Needed: 200,000 gears a year that turn the wheel axle of a small floor robot from an upright shaft, at 145 rpm in grease. The mating pinion has 16 straight teeth of module 0.6 at the heel, with a 20 degree pressure angle and no profile shift; its teeth lie 6.0 to 8.65 mm from the point where the axes cross at right angles. The ratio is 1.5 to 1, slower at the axle. Along the axle from that point, a collar on the 3 mm axle ends at 3.0 mm and stops the gear, and the housing's wall stands at 11.0 mm and must take the thrust of the teeth. The housing leaves a radius of 8.2 mm round the axle. The axle carries 25 mN m when the wheels slip.

The ratio and the pinion fix 24 teeth of module 0.6. In grease, acetal runs quietly against its mate, and moulding forms the teeth without cutting.

At the middle of the mesh the pitch radius is 6.1 mm, so 25 mN m gives 4.1 N on the teeth. Over 2.64 mm of shared face that is about 10 MPa at the root, with a form factor of 0.3.

- The outside is trimmed to 14.8 mm, which clears the housing by 0.8 mm.
- The bore is 2.94 mm for a press fit, with a lead-in at the front, where the gear meets the collar.
- Tooth thrust pushes the gear away from the pinion. A 6.4 mm hub therefore runs back to 10.85 mm and leaves only 0.15 mm to the wall.
- A ring-shaped recess in the back takes out the thick section between hub and rim.

The model, in build123d:

```python
"""Bevel gear."""

from math import acos, atan, cos, hypot, pi, radians, sin, tan
from build123d import *

RIB = 1.5
DRAFT = 1
TURRET_W = 25
SHAFT_D = 3
PRESS = 0.06
LEAD_IN = 0.3
PRESSURE_ANGLE = 20
BACKLASH = 0.1
BEVEL_MODULE = 0.6
BEVEL_TEETH = (16, 24)
BEVEL_FRONT = 3
BEVEL_BACK = 6.9
ON_FLOOR = (Align.CENTER, Align.CENTER, Align.MIN)


def level(z):
    return Plane.XY.offset(z)


def lean(height, angle=DRAFT):
    """How far a drafted wall moves over its height."""
    return height * tan(radians(angle))


def outline(*corners):
    """A polygon; a third number rounds that corner."""
    with BuildSketch() as sketch:
        Polygon(*[corner[:2] for corner in corners], align=None)
        for x, y, radius in (corner for corner in corners if len(corner) == 3):
            fillet(sketch.vertices().sort_by_distance((x, y, 0))[0], radius)
    return sketch.sketch


def boss(d, tip, root, draft=DRAFT, mode=Mode.ADD):
    """A drafted round boss or core pin, d across at its tip and wider at its root."""
    radii = d / 2 + lean(abs(tip - root), draft), d / 2
    with Locations((0, 0, min(tip, root))):
        if draft:
            Cone(*(radii if tip > root else radii[::-1]), abs(tip - root), align=ON_FLOOR, mode=mode)
        else:
            Cylinder(d / 2, abs(tip - root), align=ON_FLOOR, mode=mode)


def bore(d, z0, z1):
    with Locations((0, 0, (z0 + z1) / 2)):
        Cylinder(d / 2, abs(z1 - z0), mode=Mode.SUBTRACT)


def lead_in(d, mouth, depth=LEAD_IN):
    """A 45 degree cone at the mouth of a bore; depth is + where the bore runs upward."""
    boss(d, mouth + depth, mouth, 45, Mode.SUBTRACT)


def involute(teeth, module, shift):
    """Root radius, then foot, middle and tip of a flank as (radius, half the tooth's angle)."""
    pressure, pitch = radians(PRESSURE_ANGLE), module * teeth / 2
    base, root, tip = pitch * cos(pressure), pitch - (1.25 - shift) * module, pitch + (1 + shift) * module
    half = (pi / 2 + 2 * shift * tan(pressure) - BACKLASH / 2 / module) / teeth + tan(pressure) - pressure
    foot = max(base, root + 0.1 * module)
    return root, [(r, half - tan(acos(base / r)) + acos(base / r)) for r in (foot, (foot + tip) / 2, tip)]


def toothed(teeth, root, flank):
    """The outline of a gear with a tooth on +x."""
    steps = [(root, flank[0][1]), *flank]
    rise, fall = ([Vector(r * cos(a), side * r * sin(a)) for r, a in steps] for side in (-1, 1))
    tooth = [Edge.make_line(*rise[:2]), Edge.make_three_point_arc(*rise[1:]), Edge.make_line(rise[3], fall[3]), Edge.make_three_point_arc(*fall[:0:-1]),
             Edge.make_line(fall[1], fall[0]), Edge.make_line(fall[0], rise[0].rotate(Axis.Z, 360 / teeth))]
    return Face(Wire([edge.rotate(Axis.Z, 360 * k / teeth) for k in range(teeth) for edge in tooth]))


def bevel(teeth, mate, module, shift, near, far):
    """Straight bevel teeth that run to an apex at the origin, between two heights."""
    cone, reach = atan(teeth / mate), module * hypot(teeth, mate) / 2
    root, flank = involute(teeth / cos(cone), module, shift)

    def spread(r):
        return tan(cone + atan((r - module * teeth / cos(cone) / 2) / reach))

    loft([level(z) * toothed(teeth, abs(z) * spread(root), [(abs(z) * spread(r), a / cos(cone)) for r, a in flank]) for z in (near, far)], ruled=True)


with BuildPart() as gear:
    bevel(*BEVEL_TEETH[::-1], BEVEL_MODULE, 0, BEVEL_FRONT, 6)
    boss(14.6, 0, 6, mode=Mode.INTERSECT)
    boss(14.6 + 2 * lean(6), 6, BEVEL_BACK)
    boss(6.4, TURRET_W / 2 - RIB - 0.15, BEVEL_BACK)
    revolve(Plane.XZ * outline((3.4, BEVEL_BACK), (5.9, BEVEL_BACK), (4.6, 5.2), (3.5, 5.2)), Axis.Z, mode=Mode.SUBTRACT)
    bore(SHAFT_D - PRESS, 2, 12)
    lead_in(SHAFT_D - PRESS, BEVEL_FRONT)

result = gear.part
```
